- Datum: the vertical outer corner of a driverless cart's skirt, heights from the floor. One face is the cart's side, the other its end.
- The post closes this corner and carries a safety laser scanner inside it.
- Above: the chassis's lower plate, underside at 413.
- A 6 mm shelf at 150 to 156 is welded to the post's inside. The 1.2 kg scanner stands on it, its axis 68 in from both faces, its top at 291.
- The scanner needs at least 140° of free view outward around the corner, between 240 and 290 high.
- A sheet guard covers the corner outside from 50 to 240. It reaches 170 along the side and 118 along the end.
- Skirt covers start 188 and 138 from the corner.
- Keep 20 above the floor. Expect knocks from pallet trucks.
- 20 a year.

An angle of 6 mm S235, laser-cut flat and bent once, makes both faces in one piece and stands up to knocks. Its legs are 185 and 135, just short of the covers, and it runs from 25 above the floor to the plate it is welded to.

The scanner looks through the corner itself, so I cut the corner away from the lower edge up to 292. The opening runs 162 along the side and 85 along the end. From the scanner's axis that leaves about 158° free. Above it, a closed band 121 high ties the two legs together.

What remains beside the opening is a strip of 23 on one leg and 50 on the other. The shelf is welded to both, which bridges them lower down. The wider strip also takes two M6 threads for the guard, 104 from the corner at heights 80 and 215. With the guard on, the slot from 240 to 292 stays open for the scanner.

The model, in FreeCAD:

```python
"""Scanner post."""

import math
import FreeCAD as App
import Part
from FreeCAD import Vector

FLANGE_Z = 413
SKIRT_Z = 25
SKIRT_H = FLANGE_Z - SKIRT_Z
POST_X, POST_Y, POST_T, POST_R = 185, 135, 6, 14
WINDOW_X, WINDOW_Y, WINDOW_TOP = 162, 85, 292
GUARD_SCREWS = [(104, 80), (104, 215)]


def post_section():
    """The section of a bent sheet: one face runs through the corners, the metal lies to its left."""
    outer = POST_R + POST_T
    centre = Vector(-outer, outer, SKIRT_Z)
    diagonal = Vector(math.sqrt(0.5), -math.sqrt(0.5), 0)

    a = Vector(-POST_X, 0, SKIRT_Z)
    b = Vector(-outer, 0, SKIRT_Z)
    c = Vector(0, outer, SKIRT_Z)
    d = Vector(0, POST_Y, SKIRT_Z)
    e = Vector(-POST_T, POST_Y, SKIRT_Z)
    f = Vector(-POST_T, outer, SKIRT_Z)
    g = Vector(-outer, POST_T, SKIRT_Z)
    h = Vector(-POST_X, POST_T, SKIRT_Z)

    edges = [
        Part.LineSegment(a, b).toShape(),
        Part.Arc(b, centre + diagonal * outer, c).toShape(),
        Part.LineSegment(c, d).toShape(),
        Part.LineSegment(d, e).toShape(),
        Part.LineSegment(e, f).toShape(),
        Part.Arc(f, centre + diagonal * POST_R, g).toShape(),
        Part.LineSegment(g, h).toShape(),
        Part.LineSegment(h, a).toShape(),
    ]
    return Part.Face(Part.Wire(edges))


def make_scanner_post():
    post = post_section().extrude(Vector(0, 0, SKIRT_H))
    window = Part.makeBox(WINDOW_X, WINDOW_Y, WINDOW_TOP - SKIRT_Z, Vector(-WINDOW_X, 0, SKIRT_Z))
    post = post.cut(window)
    for y, z in GUARD_SCREWS:
        post = post.cut(Part.makeCylinder(6 / 2, POST_T, Vector(-POST_T, y, z), Vector(1, 0, 0)))
    return post.removeSplitter()


result = make_scanner_post()
Part.show(result)
```
